The cooling water of our milling spindle runs in 5 mm drillings inside an aluminium body. Six drilling mouths have to be closed for good, four in the back and two in one side. That makes 1,200 plugs a year.

Each mouth is reamed to 6 mm for 3.6 mm below the surface and continues at 5.8 mm. At the two side mouths a 5 mm water passage crosses, and its near wall is only 3 mm below the surface. The back is bolted flat against the machine, so nothing may stand proud there.

The water is inhibited glycol at up to 3 bar, and we test at 6 bar. After that test the body is heated once to 140 °C to fit other parts, and the plugs must stay tight.

At the 6 bar test the water pushes on a plug with 0.6 × π/4 × 6² = 17 N. A plain press fit with retaining compound holds that, so there is no thread or sealing ring.

The plug is turned from 6061-T6 bar. Being aluminium like the body, it grows at the same rate at 140 °C and keeps its grip, and it brings no second metal into the glycol.

It is 6.04 mm in diameter, 0.04 mm over the reamed hole. The first 0.5 mm tapers down to 5.8 mm, so it enters straight before it starts to press. The other 3 mm grips.

At 3.5 mm long it ends 0.1 mm below the surface and leaves the back flat. At the side mouths its tip reaches 0.6 mm into the crossing 5 mm passage, which leaves 4.4 mm open there.

The part in CadQuery (millimetres):

```python
"""Coolant plug. Z = 0 is its tapered inner end, 3.6 mm below the body's surface; +Z points out of the hole."""

import cadquery as cq

PLUG_D = 6
PLUG_L = 3.5
PLUG_PRESS = 0.04
PLUG = [(0, 0), (PLUG_D - 0.2, 0), (PLUG_D + PLUG_PRESS, 0.5), (PLUG_D + PLUG_PRESS, PLUG_L), (0, PLUG_L)]

result = (
    cq.Workplane("XZ")
    .polyline([(d / 2, z) for d, z in PLUG])
    .close()
    .revolve(360, (0, 0, 0), (0, 1, 0))
)
```
